In an ion pump's magnet yoke, this part holds two ferrite magnets upright and leads their flux, 2.6 mWb, down into a steel base. Measure from the middle of its foot, on the magnet side: the magnets, each 104 mm long, 100 high and 22 thick, stand end to end about the middle with their undersides 10.5 mm up, and they push each other apart; the base offers five M4 screws from below, 48 mm apart and 5 mm behind the magnet face, reaching 10 mm in. A vacuum body is lowered past it, with guiding faces 224 mm apart at its two ends and a shoulder that stops 111.5 mm up; a cover lies 10.5 mm behind the magnet face and needs M5 threads 18.5 mm up, 58 mm either side of the middle. We need 800 a year, for indoor use.

The part is an iron path first, so it is mild steel S235, 10 mm thick. Through the row of holes near the foot about 2,000 mm² of steel remain, and 2.6 mWb gives 1.3 T there, well short of saturation. That thickness also leaves 3 mm of metal either side of the M4 threads in the foot.

The outline is laser cut, 222 × 110.5 mm. The foot is then milled, because it sets the magnets square. Its threads are 12 mm deep in 15 mm holes.

Six 4 mm holes take spring pins as stops: two under each magnet, and one beyond each outer end with 0.3 mm of play, since the magnets repel each other.

The body has 1 mm of play at each end. Over the top 15 mm the ends slope in by another 6 mm, so the body finds its way as it comes down. Paint keeps off rust.

The model, in FreeCAD:

```python
"""Pole plate, lying on its magnet face: y runs up from the middle of the foot, z away from the magnets.

RED_SCREW_Z, ELEMENT_Z and POLE_Z are heights above the underside of the steel base; the foot stands at POLE_Z.
"""

import FreeCAD as App
import Part
from FreeCAD import Vector

RED_SCREW = 5
RED_SCREW_X = 58
RED_SCREW_Z = 29
BASE_T = 12
POLE_T = 10
REBATE = 1.5
POLE_PLAY, POLE_LEAD_X, POLE_LEAD_Z = 1, 6, 15  # the body's end plates guide the poles' sloped ends
POLE_SCREW = 4
POLE_SCREWS = 5
POLE_SCREW_PITCH = 48
POLE_THREAD_DEPTH = 12
POLE_CORE_D = 3.3
POLE_CORE_DEPTH = 15
MAGNET_L = 104
MAGNET_H = 100
MAGNET_PLAY = 0.3
PIN_D = 4
BODY_L = 224
ELEMENT_Z = 71
POLE_Z = BASE_T - REBATE
POLE_L, POLE_H = BODY_L - 2 * POLE_PLAY, ELEMENT_Z + MAGNET_H / 2 - POLE_Z
PIN_PLACES = [*[(n * MAGNET_L / 4, ELEMENT_Z - MAGNET_H / 2 - PIN_D / 2) for n in (-3, -1, 1, 3)],
              *[(side * (MAGNET_L + MAGNET_PLAY + PIN_D / 2), ELEMENT_Z) for side in (-1, 1)]]


def pole_screws():
    return [(n - (POLE_SCREWS - 1) / 2) * POLE_SCREW_PITCH for n in range(POLE_SCREWS)]


def pole_outline():
    end, top = POLE_L / 2, POLE_L / 2 - POLE_LEAD_X
    points = [(-end, 0), (end, 0), (end, POLE_H - POLE_LEAD_Z), (top, POLE_H), (-top, POLE_H),
              (-end, POLE_H - POLE_LEAD_Z), (-end, 0)]
    return Part.Face(Part.makePolygon([Vector(x, y, 0) for x, y in points]))


pole = pole_outline().extrude(Vector(0, 0, POLE_T))
for x in (-RED_SCREW_X, RED_SCREW_X):
    pole = pole.cut(Part.makeCylinder(RED_SCREW / 2, POLE_T + 2, Vector(x, RED_SCREW_Z - POLE_Z, -1)))
for x, z in PIN_PLACES:
    pole = pole.cut(Part.makeCylinder(PIN_D / 2, POLE_T + 2, Vector(x, z - POLE_Z, -1)))
for x in pole_screws():
    place = Vector(x, 0, POLE_T / 2)
    pole = pole.cut(Part.makeCylinder(POLE_SCREW / 2, POLE_THREAD_DEPTH, place, Vector(0, 1, 0)))
    pole = pole.cut(Part.makeCylinder(POLE_CORE_D / 2, POLE_CORE_DEPTH, place, Vector(0, 1, 0)))

result = pole
Part.show(result)
```
